If a sealed battery cell fails, gas builds up under its lid. This part must let the gas out once, and otherwise stay tight for 15 years.

- Seat, in the underside of an aluminium lid: a round-ended recess 28 x 17 mm and 0.5 mm deep, its wall closing inward at 20°. It ends on a ledge round a 25 x 14 mm opening.
- Gas acts from below. The part must open between 0.5 and 1.4 MPa.
- Nothing may break loose, and nothing may rise more than 13.6 mm above the lid's underside.
- The joint to the lid is made from below and must be gas-tight; gaps there may not exceed 0.05 mm.
- Electrolyte vapour below, dry air above, -20 to 60 °C.
- 2,000,000 a year.

A thin membrane with a score opens once and has no seat that could leak. Soft aluminium 1050 welds to the lid and can be coined thin. It is annealed before the score is coined, so that the membrane can bulge.

The rim is 0.5 mm thick and tapered like the seat, with 0.02 mm of play a side. Gas pushes it onto the ledge, so the weld only has to seal.

The membrane is 0.2 mm thick, and the score leaves 0.09 mm. At 150 MPa the score tears at 13.5 N/mm. The bulge meets the edge at about 0.41 rad, so over the 14 mm width the vent opens at 2 x 13.5 x 0.40 / 14 = 0.77 MPa. Burst tests must confirm these handbook strengths.

The score runs round a 23 x 12 mm flap, which clears the opening. Six millimetres of one long side stay unscored as a hinge. The flap rises about 12 mm.

The model, in CadQuery:

```python
"""Burst vent."""

import cadquery as cq

SEAT = 0.5
SEAT_PLAY, SEAT_TAPER = 0.04, 20  # the vent centres itself, and leaves the laser under a tenth of SEAT
VENT_L, VENT_W = 28, 17
VENT_LAND, MEMBRANE_T = 1.5, 0.2  # the lid's ledge for the vent; the vent within its rim
PORT_L, PORT_W = VENT_L - 2 * VENT_LAND, VENT_W - 2 * VENT_LAND
SCORE_L, SCORE_W, HINGE = 23, 12, 6
SCORE_B, SCORE_FLANK, SCORE_REST = 0.08, 30, 0.09  # a narrow trapezoid


def vent_score():
    """The groove round the flap, broken by its hinge."""
    outer, inner = (
        cq.Workplane("XY", origin=(0, 0, SCORE_REST))
        .slot2D(SCORE_L + side * SCORE_B, SCORE_W + side * SCORE_B, 90)
        .extrude(MEMBRANE_T, taper=-side * SCORE_FLANK)
        for side in (1, -1)
    )
    hinge = cq.Workplane("XY", origin=(SCORE_W / 2, 0, 0)).box(HINGE, HINGE, HINGE)
    return outer.cut(inner).cut(hinge)


vent = (
    cq.Workplane("XY")
    .slot2D(VENT_L - SEAT_PLAY, VENT_W - SEAT_PLAY, 90)
    .extrude(SEAT, taper=SEAT_TAPER)
    .faces(">Z")
    .workplane(origin=(0, 0, 0))
    .slot2D(PORT_L, PORT_W, 90)
    .cutBlind(MEMBRANE_T - SEAT, taper=SEAT_TAPER)
    .cut(vent_score())
)

result = vent
```
